Fixed inside a cabinet door, this part guides the upright 8 mm bush at the end of the door's stay arm, stops it when the door is 130° open, and lets it out when the door is taken off. With x from the door's middle toward the lock side, the bush's centre runs from x 155 (shut) to x -14 (130°), 28.5 mm behind the door's inner face; the bush is 2.5 mm long between the arm above and a 15 mm washer below, and at the stop it presses with 138 N along its path and 27 N away from the door. Measured from the bush's mid-height, the door's seal begins 4.5 mm above and the nuts of lamps and a selector 21 mm below, while the seal's upright run begins at x 172; the yearly need is 2,000.

A straight path beside a flat door suits a slotted angle: 1.9 mm DC01 steel, laser cut, folded once, spot welded to the door and coated with it.

The slot is 8.4 mm wide for the 8 mm bush. The sheet leaves 0.3 mm above and below within the bush's 2.5 mm, so the arm slides without being clamped. The closed end of the slot is the door's stop. There the bush bears with 138 / (8 x 1.9) = 9 MPa, and 12 mm of metal follows behind it. The other end is open at x 161, 6 mm past the shut position: the bush stays in while the door is shut, and slides out when the door comes off.

The 18 mm leg on the door points down, as the seal leaves only 4.5 mm above. It ends 4 mm over the nuts. A rim 8.8 mm wide closes the slot on the side away from the door.

The model, in build123d:

```python
"""Stay rail. About its slot, z upward. The slot's closed end stops the door; the bush leaves by the open one when the door is taken off."""

import math
from build123d import *

DEPTH = 200
SHEET, BEND_R = 1.52, 1.5  # body and door, inside radius
DOOR_IN = DEPTH - SHEET
HINGE_X = -192
HINGE_Z = 191.5
DOOR_SWING = 130
STAY_X, STAY_Z, STAY_SLOT_Z = -95, 185, 170  # door stay: its pivot's x and depth from the cabinet's back, and the depth of its slot on the shut door
STAY_L = 250
STAY_T = 1.9
STAY_LEG, STAY_RIM, STAY_STOP, STAY_RUN_OUT = 18, 13, 16, 6  # the rail: on the door, beside the slot, past each end of the travel
BUSH_D = 8
BUSH_HOLE = 8.4
CUT = Mode.SUBTRACT
SIDES = (-1, 1)


def folded(plane, line, t, r):
    """Section of a sheet along its middle line, with square bends of inside radius r."""
    line = [Vector(p) for p in line]
    normals = [(b - a).normalized().rotate(Axis.Z, 90) for a, b in zip(line, line[1:])]
    shifts = [normals[0], *(a + b for a, b in zip(normals, normals[1:])), normals[-1]]
    right, left = ([p + s * (side * t / 2) for p, s in zip(line, shifts)] for side in SIDES)
    with BuildSketch(plane) as sketch:
        Polygon(*right, *reversed(left), align=None)
        for k in range(1, len(line) - 1):
            inner, outer = (left[k], right[k]) if normals[k - 1].cross(normals[k]).Z > 0 else (right[k], left[k])
            fillet(sketch.vertices().sort_by_distance(inner)[0], r)
            fillet(sketch.vertices().sort_by_distance(outer)[0], r + t)
    return sketch.sketch


def stay_slide(swing):
    """x of the stay's sliding bush on the door, when that is open so far."""
    pivot = Vector(STAY_X - HINGE_X, STAY_Z - HINGE_Z).rotate(Axis.Z, -swing)
    return HINGE_X + pivot.X + math.sqrt(STAY_L ** 2 - (STAY_SLOT_Z - HINGE_Z - pivot.Y) ** 2)


m, back = STAY_T / 2, STAY_SLOT_Z - DOOR_IN
start, end = stay_slide(DOOR_SWING) + (BUSH_HOLE - BUSH_D) / 2, round(stay_slide(0)) + STAY_RUN_OUT
with BuildPart() as rail:
    extrude(folded(Plane.YZ.offset(end), [(back + m, -STAY_LEG), (back + m, -m), (STAY_RIM, -m)], STAY_T, BEND_R), round(start) - STAY_STOP - end)
    with BuildSketch():
        SlotCenterPoint((end, 0), (start, 0), BUSH_HOLE)
    extrude(amount=-STAY_T, mode=CUT)
    fillet([edge for edge in rail.edges().filter_by(Axis.Z) if edge.center().Y > -BUSH_HOLE and abs(edge.center().X - start) > BUSH_HOLE], 2)

result = rail.part
```
